Inside a vehicle's control cabinet, the electrical devices sit on one removable plate that is wired on the bench. Datum: midway between the two lower standoffs; x to the right as seen from behind the plate, y up.

- Four M6 standoffs: x ±235, y 0 and 190.
- Three motor controllers, M4: x −170, −110 and −50, y 68 and 208.
- Two device rails, M4: (3, 145) and (213, 145); (−140, 0) and (70, 0).
- Circuit board on spacers, M3: x 115 and 205, y ±40.
- Devices weigh about 6 kg in all, and their screws go in from the front only.
- The wired plate passes a door opening 512 wide and 310 high. Inside, there is room from y −125 to 225, but up to y −60 cables come forward from two entries on the back wall.
- Device cases are earthed through the plate.
- 40 a year.

All screws come from the front, so the threads have to be in the plate itself. At 4 mm thick it gives an M4 screw more than five turns, and it carries 6 kg between standoffs 470 mm apart without ribs. A thinner sheet would need rivet nuts at fourteen places.

I use galvanised sheet and leave it unpainted, since paint under the device feet would break the earth path.

The plate is 500 x 273 mm with 4 mm corner radii. That passes the 512 mm opening with 6 mm a side, and ends 10 mm above the controllers' upper screws. Its lower edge, at y −55, stays 5 mm above the cables' room. It goes in slightly low, before the cables are led in, and is then raised behind the opening's upper lip. The standoff holes are 6.6 mm. The outline is laser-cut, and the holes are finished in a jig.

The part in CadQuery (millimetres):

```python
"""Mounting plate, seen from behind: X to the right, Y the height above the floor.
The brief's datum is at X 0, Y 150. The devices stand on the face at Z 0."""

import cadquery as cq

SIDES = (1, -1)  # upper, lower
CLEAR = {3: 3.4, 4: 4.5, 5: 5.5, 6: 6.6, 8: 9, 10: 11, 12: 13.5, 14: 15.5}  # ISO 273 clearance holes


def grid(us, vs):
    return [(u, v) for u in us for v in vs]


def corners(u, v):
    return grid((u, -u), (v, -v))


PLATE_STANDOFFS = grid((235, -235), (150, 340))
MOUNT_W = 500
MOUNT_FROM = 95
MOUNT_TO = 368
MOUNT_T = 4
CONTROLLER_XS, CONTROLLER_Z, CONTROLLER_PITCH = (-170, -110, -50), 288, 140
DIN_RAILS = [(108, 295), (-35, 150)]
DIN_SCREWS = (-105, 105)
BOARD_W = 100
BOARD_H = 90
BOARD_AT = (160, 150)
BOARD_HOLES = corners(BOARD_W / 2 - 5, BOARD_H / 2 - 5)

CONTROLLER_SCREWS = [(x, CONTROLLER_Z + s * CONTROLLER_PITCH / 2) for x in CONTROLLER_XS for s in SIDES]
DIN_RAIL_SCREWS = [(x + u, z) for x, z in DIN_RAILS for u in DIN_SCREWS]
MOUNT_SCREWS = CONTROLLER_SCREWS + DIN_RAIL_SCREWS

plate = (
    cq.Workplane("XY")
    .center(0, (MOUNT_FROM + MOUNT_TO) / 2)
    .rect(MOUNT_W, MOUNT_TO - MOUNT_FROM)
    .extrude(MOUNT_T)
    .edges("|Z")
    .fillet(4)
)

holes = (
    cq.Workplane("XY")
    .pushPoints(PLATE_STANDOFFS)
    .circle(CLEAR[6] / 2)
    .pushPoints(MOUNT_SCREWS)
    .circle(4 / 2)
    .pushPoints([(BOARD_AT[0] + u, BOARD_AT[1] + v) for u, v in BOARD_HOLES])
    .circle(3 / 2)
    .extrude(MOUNT_T)
)

result = plate.cut(holes)
```
